- One piece for four places in a brick-built robot arm: the foot of its turning tower, two upright cheeks, and a shelf.
- Datum: centre of the piece, x and y in its plane. Brick pitch 10 mm; peg holes 7.6 mm wide, 4 mm deep, with a 6.2 mm ring between.
- As a cheek: 5.9 mm axles turn in it at (0, 20) and (0, -20), and a link pivots on a peg at (20, 0). Pegs along x enter its edges at y = ±20, and a gear frame plugs in at (±10, -20).
- As the foot: an axle passes at (20, 0), uprights are pegged at (0, ±20), and the underside slides on a flat ring.
- As the shelf: pegs at (±10, ±20).
- Load: about 40 N sideways at an axle hole, when the drive slips.
- Indoors, handled by children, taken apart often.
- 80,000 a year.

All the listed places fall on a ring of 5 x 5 cells, so one frame of 49.9 x 49.9 x 9.8 mm serves all four uses with one mould. No neighbour needs the middle, and I leave a window of 30.1 mm there. Injection-moulded ABS keeps its size well enough for pegs that press by less than 0.1 mm.

Twelve holes run through the thickness. Their 6.2 mm rings bear the axles with 0.3 mm of play, enough for slow turning at 40 N. Four sockets in the corners take the pegs along x. Slides form these and cannot strip a snap groove, so small windows through the wall catch the beads of the pegs instead.

Pockets 3 mm deep from both faces leave tubes round the holes and keep the walls even. The two bars without sockets have round recesses in their outer sides, and their holes have plain mouths, as the wall there is too thin for a groove.

The part in build123d (millimetres):

```python
"""Square frame."""

from functools import cache
from build123d import *

PITCH = 10
WIDE, THICK = 9.9, 9.8  # section of a rod
HALF, EDGE = THICK / 2, PITCH / 2  # from the middle of a cell to its face, and to where the next cell begins
DRAFT, POCKET_DRAFT = 0.6, 1.5
MOUTH, RING, RING_LENGTH, RING_WAIST = 7.6, 6.2, 2, 0.5  # a hole has two mouths and a narrow ring between them, drafted to its waist
SEAT = (PITCH - RING_LENGTH) / 2  # how far a peg enters a cell
LEAD_IN = 0.3
FLARE = 0.05
MOUTH_LEAD, THROAT, RAMP, GROOVE = 2.2, 2.8, 0.3, 7.72  # behind its throat a mouth has a groove of 1.6%, from which the core pin strips
LATCH_WINDOW = (3, 1.2)  # a slide cannot strip, so its holes have two windows in place of the groove
TUBE = 9.7  # outside of the wall round a hole
POCKET, POCKET_WIDE, POCKET_RIB = 3, 7.3, 3.4  # depth and span of the pockets between the tubes, and the rib that parts them
SOCKET_DEPTH = 7.5
PRESS = 0.09
PEG, PEG_BORE = MOUTH + PRESS, 5.4
BEAD, BEAD_WIDE, PEG_SLIT = GROOVE + PRESS, 2.4, (1.2, 3)  # the beads of a peg span 0.21 more than a throat: twice the moulding tolerance
WALL, RIB = 1.6, 1.2
BLEND = WALL / 2
SIDE = 2 * PITCH
SQUARE_FRAME = [(-SIDE, -SIDE, 0, "[VVV]"), (-SIDE, SIDE, 0, "[VVV]"), (SIDE, -SIDE, 90, "-WWW-"), (-SIDE, SIDE, -90, "-WWW-")]


def spun(points, blends=()):
    """A solid of revolution about z, from its (radius, z) outline; the corners listed as blends are rounded."""
    with BuildPart() as solid:
        with BuildSketch(Plane.XZ) as section:
            Polygon(*points, align=None)
            for r, z in blends:
                fillet(section.vertices().sort_by_distance((r, z, 0))[0], BLEND)
        revolve(axis=Axis.Z)
    return solid.part


def facing(x, y, angle, z=0):
    """A place whose z axis lies flat and points along the angle."""
    return Location((x, y, z), (0, 0, angle)) * Location(Plane.YZ)


def throat(depth, lead=2 * LEAD_IN, flare=0.14):
    """Outline of a plain peg hole that opens toward +z on the face of a cell whose middle is the origin."""
    return [(0, EDGE), (MOUTH / 2 + flare, EDGE), (MOUTH / 2, EDGE - lead), (MOUTH / 2, EDGE - depth)]


def mouth(land=True):
    """The same with the groove into which the beads of a peg snap; without a land it is drafted right down to its throat."""
    entry = throat(THROAT, MOUTH_LEAD, FLARE) if land else throat(THROAT, THROAT, 2 * FLARE)[:-1]
    return entry + [(GROOVE / 2, EDGE - THROAT - RAMP), (MOUTH / 2, EDGE - THROAT - 2.5 * RAMP), (MOUTH / 2 - 0.01, EDGE - SEAT)]


@cache
def lattice_hole(grooved=True):
    half = (mouth() if grooved else throat(SEAT, THROAT, FLARE)) + [(RING / 2 + 0.02, RING_LENGTH / 2)]
    return spun(half + [(RING / 2, RING_WAIST)] + [(r, -z) for r, z in reversed(half)])


@cache
def end_socket():
    floor = EDGE - SOCKET_DEPTH
    return spun(throat(SEAT) + [(RING / 2, EDGE - SEAT), (RING / 2, floor), (0, floor)])


@cache
def cross_hole():
    return spun(throat(PITCH) + [(0, -EDGE)])


@cache
def latch_window():
    """Pierces the wall of a hole that lies flat, from above and below, where the beads of a peg come to rest."""
    wide, long = LATCH_WINDOW
    with BuildPart() as window:
        with Locations((0, 0, EDGE - THROAT - long / 2)):
            Box(wide, PITCH, long)
    return window.part


@cache
def side_window():
    """A round window in the face of a cell, through which the tube shows."""
    with BuildPart() as window:
        Cylinder(MOUTH / 2, PITCH / 2, align=(Align.CENTER, Align.CENTER, Align.MIN))
        Cylinder(TUBE / 2 - 0.05, PITCH, rotation=(90, 0, 0), mode=Mode.SUBTRACT)
    return window.part


def slit(size, tip, way):
    """A drafted slit along x that runs into a peg from its tip, up or down."""
    with BuildPart() as gap:
        with BuildSketch(Plane.XY.offset(tip)):
            Rectangle(PITCH, size[0])
        extrude(amount=way * size[1], taper=DRAFT)
    return gap.part


@cache
def peg_end(root, solid=False, drafted=False):
    """A peg from its root to its tip, which enters a cell at z = 0, with a bead at +y and at -y.
    A hollow one is slit into two legs; a solid one clears the throat but for two ribs, and presses the hole oval."""
    tip, outer, inner = SEAT - 0.1, PEG / 2, 0 if solid else PEG_BORE / 2
    foot = [(inner - FLARE, root), (outer + FLARE, root), (outer, MOUTH_LEAD)] if drafted else [(inner, root), (outer, root)]
    with BuildPart() as beads:
        add(spun([(PEG - BEAD / 2, THROAT - RAMP), (BEAD / 2, THROAT + RAMP), (PEG - BEAD / 2, tip - LEAD_IN)]))
        Box(BEAD_WIDE, PITCH, PITCH, mode=Mode.INTERSECT)
    with BuildPart() as peg:
        add(spun([*foot, (outer, tip - LEAD_IN), (outer - LEAD_IN, tip), (inner, tip)]))
        if solid:
            with BuildSketch(Plane.XY.offset(root)):
                Circle(MOUTH / 2 - FLARE)
                Rectangle(BEAD_WIDE + 0.2, PITCH)
            extrude(amount=PITCH, mode=Mode.INTERSECT)
        else:
            add(slit(PEG_SLIT, tip, -1), mode=Mode.SUBTRACT)
        add(beads.part)
    return peg.part


def boss(drafted=False):
    """A hollow peg on the +z face of a cell whose middle is the origin; drafted where the mould opens along it."""
    return Pos(0, 0, EDGE) * peg_end(-0.4, drafted=drafted)


def cells(runs, kinds):
    """The places of all cells of those kinds; x lies along the run."""
    return [Location((x, y, 0), (0, 0, angle)) * Pos(k * PITCH, 0) for x, y, angle, row in runs for k, kind in enumerate(row) if kind in kinds]


def side_openings(runs):
    """Places of the cross holes, end sockets and windows, each with z pointing out of the brick."""
    crosses = [place * facing(0, 0, 90 if place.position.Y > 1 else -90) for place in cells(runs, "S")]
    sockets = [place * facing(0, 0, 180) for place in cells(runs, "<[")] + [place * facing(0, 0, 0) for place in cells(runs, ">]")]
    return crosses, sockets, [place * facing(0, 0, -90) for place in cells(runs, "W")]


def slab(outline, from_middle, taper=DRAFT):
    """As thick as a rod, and drafted from its lower face or, where the mould parts through bosses, from its middle."""
    with BuildPart() as solid:
        for start, amount in ((0, HALF), (0, -HALF)) if from_middle else ((-HALF, THICK),):
            extrude(Pos(0, 0, start) * outline, amount=amount, taper=taper)
    return solid.part


def brick(outline, runs, openings=(), windows=(), bosses=()):
    """A rod or frame: a drafted slab, pocketed from both faces, with the holes of its cells."""
    strips, tubes = [], []
    for x, y, angle, row in runs:
        for k, kind in enumerate(row):
            place, before, after = Location((x, y, 0), (0, 0, angle)) * Pos(k * PITCH, 0), row[k - 1:k] if k else "", row[k + 1:k + 2]
            if kind in "VW." and after and after in "VW.":
                for side in (1,) if kind == "W" else (-1, 1):
                    strips.append((place * Pos(PITCH / 2, side * (POCKET_WIDE + POCKET_RIB) / 4), PITCH, (POCKET_WIDE - POCKET_RIB) / 2))
            elif kind in "S<>":
                back, on = ({"V": PITCH, "": MOUTH / 2}.get(neighbour, (PITCH - RIB) / 2) for neighbour in (before, after))
                strips.append((place * Pos((on - back) / 2, 0), on + back, MOUTH))
                tubes.append((place * facing(0, 0, 90), MOUTH) if kind == "S" else (place * facing((on - back) / 2, 0, 0), on + back))
    with BuildSketch() as pockets:
        for place, length, width in strips:
            with Locations(place):
                Rectangle(length, width)
        with Locations(*cells(runs, "VW")):
            Circle(TUBE / 2, mode=Mode.SUBTRACT)
    with BuildPart() as cored:
        extrude(Pos(0, 0, HALF) * pockets.sketch, amount=-POCKET, taper=POCKET_DRAFT)
        extrude(Pos(0, 0, -HALF) * pockets.sketch, amount=POCKET, taper=POCKET_DRAFT)
        for place, length in tubes:
            with Locations(place):
                Cylinder(TUBE / 2 - 0.05, length + 0.4, mode=Mode.SUBTRACT)
    crosses, sockets, side_windows = side_openings(runs)
    latches = [*sockets, *crosses, *[place * Rot(180, 0, 0) for place in crosses]]
    with BuildPart() as body:
        add(slab(outline, bool(bosses)))
        for opening in openings:
            add(slab(opening, bool(bosses), -DRAFT), mode=Mode.SUBTRACT)
        for places, feature, mode in ((bosses, boss(), Mode.ADD), ([Location()], cored.part, Mode.SUBTRACT), (cells(runs, "V"), lattice_hole(), Mode.SUBTRACT),
                                      (cells(runs, "W"), lattice_hole(False), Mode.SUBTRACT),  # the wall behind a window is too thin for a groove
                                      (crosses, cross_hole(), Mode.SUBTRACT), (sockets, end_socket(), Mode.SUBTRACT), (latches, latch_window(), Mode.SUBTRACT),
                                      ([*windows, *side_windows], side_window(), Mode.SUBTRACT)):
            if places:
                with Locations(*places):
                    add(feature, mode=mode)
    return body.part


def span(first, last, across=1, round_ends=False):
    """Outline round the cells from first to last along x, that many cells across."""
    length, width = (last - first) * PITCH + WIDE, (across - 1) * PITCH + WIDE
    with BuildSketch() as outline:
        with Locations(((first + last) * PITCH / 2, 0)):
            SlotOverall(length, width) if round_ends else Rectangle(length, width)
    return outline.sketch


def opening(first, last):
    """The window of a frame between its bars at those cells."""
    with BuildSketch() as window:
        with Locations(((first + last) * PITCH / 2, 0)):
            Rectangle((last - first) * PITCH - WIDE, 2 * SIDE - WIDE)
    return window.sketch


result = brick(span(-2, 2, 5), SQUARE_FRAME, [opening(-2, 2)])
```
